A carriage must switch off its own feed at either end of a stroke that the setter chooses. A fork on the carriage runs along a plain 14 mm rod and pushes an adjustable stop on it; the rod then shifts up to 8 mm against springs and works a switch. Design that stop.

From the rod's axis: the fork's end face begins at 14 mm radius, above the rod only. An oil block on the carriage passes 20 mm behind the axis, so stay inside that. The push is about 40 N. The setter moves the stop along the rod with a hexagon key, and it must then stay put. Chips and coolant fall on it. Two per machine, 80 a year.

The fork can meet the stop at any angle the setter leaves it in, so it is a plain collar. An outside diameter of 36 mm gives 4 mm of radial overlap with the fork and stays 2 mm clear of the oil block. The bore is 14 mm, to slide on the rod.

One M6 set screw, tapped radially at mid-length, holds it; 40 N is a light load for that. The wall is 11 mm thick, so a 6 mm long screw sits below the surface and catches nothing. The 22 mm length guides the collar squarely on the rod.

I turn it from C45 bar, chamfer the outer edges 1 mm and tap the hole in a jig.

CAD program (OpenSCAD, mm):

```openscad
// Trip dog.

$fn = 96;

TRIP_D = 14;

d = 36;
length = 22;
lead = 1;
bore = TRIP_D;
hole_d = 6;

// A sleeve centred on the origin; lead chamfers both ends of its outside.
module sleeve(d, length, bore, lead) {
    rotate_extrude()
        polygon([
            [bore / 2, -length / 2],
            [d / 2 - lead, -length / 2],
            [d / 2, -length / 2 + lead],
            [d / 2, length / 2 - lead],
            [d / 2 - lead, length / 2],
            [bore / 2, length / 2]
        ]);
}

difference() {
    sleeve(d, length, bore, lead);

    // Radial hole through the +x wall only
    rotate([0, 90, 0])
        cylinder(d = hole_d, h = d);
}
```
